Design the trough in which the lower run of a cable chain lies behind a gantry beam.

- Datum: the trough's left end, on the chain's centre line.
- Chain: 97 wide and 60 high. Its fixed end starts at 117 and is held by two M6 screws through the floor, at 186 and 40 apart across the chain.
- As the carriage travels 3.2 m, the chain rolls out and lies flat as far as about 1,850. It must not wander sideways.
- The beam's rear face is 58 from the centre line.
- Four support brackets, each 60 wide, are joined underneath at 50, 680, 1,310 and 1,940.
- Load: chain and cables, under 10 kg, laid down and picked up as the carriage moves at up to 1.35 m/s.
- Wood dust. 60 a year.

A long, lightly loaded trough is a job for folded sheet: 2 mm S235, laser cut and bent twice to a channel, then painted. The upturned sides guide the chain and also stiffen the floor between brackets 630 mm apart.

The channel is 110 mm wide outside. Inside, the 97 mm chain has 4.5 mm at each side, enough to roll in freely but too little to snake. It also leaves 3 mm to the beam, so nothing rubs.

The sides are 36 mm high, just over half the chain's 60. A link that comes down slightly askew is caught, while the top of the chain stays open to view.

The length is 2,000 mm: the chain lies flat to about 1,850, and the rest catches it if it rolls out a little further. At the other end 117 mm of floor supports the cables before they enter. Two 6.6 mm holes take the fixed end's screws.

The model, in build123d:

```python
"""Chain tray."""

from build123d import *

RIGHT = (1, 0, 0)
BACK = (0, 1, 0)
UP = (0, 0, 1)
ON = (Align.CENTER, Align.CENTER, Align.MIN)
CLEAR = {4: 4.5, 5: 5.5, 6: 6.6, 8: 9, 10: 11, 12: 13.5, 16: 17.5}
LINK_HOLE_X = 39
LINK_HOLES = 40
X_CHAIN_START = (447, 213, 1911)
TRAY_XS, TRAY_W, TRAY_H, TRAY_T = (300, 2300), 110, 36, 2


def place(at=(0, 0, 0), z=UP, x=None):
    """The place whose z and x point the given ways."""
    return Plane(origin=at, z_dir=z, x_dir=x or (BACK if abs(tuple(z)[0]) > 0.9 else RIGHT)).location


def grid(dx, dy, x=0, y=0, z=0):
    """The corners of a rectangle about (x, y); a side of 0 gives two points."""
    return [(x + a, y + b, z) for a in sorted({-dx / 2, dx / 2}) for b in sorted({-dy / 2, dy / 2})]


def bosses(points, way, d, length, mode=Mode.ADD):
    with Locations(*[place(p, way) for p in points]):
        Cylinder(d / 2, length, align=ON, mode=mode)


def holes(points, way, d, depth):
    bosses(points, way, d, depth, Mode.SUBTRACT)


def bent_channel(w, h, t, plane=Plane.XY):
    """Sheet bent to a U: its back lies on y = 0."""
    with BuildSketch(plane) as section:
        with Locations((0, h)):
            RectangleRounded(w, 2 * h, 2 * t)
            RectangleRounded(w - 2 * t, 2 * h - 2 * t, t, mode=Mode.SUBTRACT)
            Rectangle(w, h, align=(Align.CENTER, Align.MIN), mode=Mode.SUBTRACT)
    return section.sketch


with BuildPart() as tray:
    extrude(bent_channel(TRAY_W, TRAY_H, TRAY_T, Plane.YZ), TRAY_XS[1] - TRAY_XS[0])
    holes(grid(0, LINK_HOLES, X_CHAIN_START[0] + LINK_HOLE_X - TRAY_XS[0]), UP, CLEAR[6], TRAY_T)

result = tray.part
```
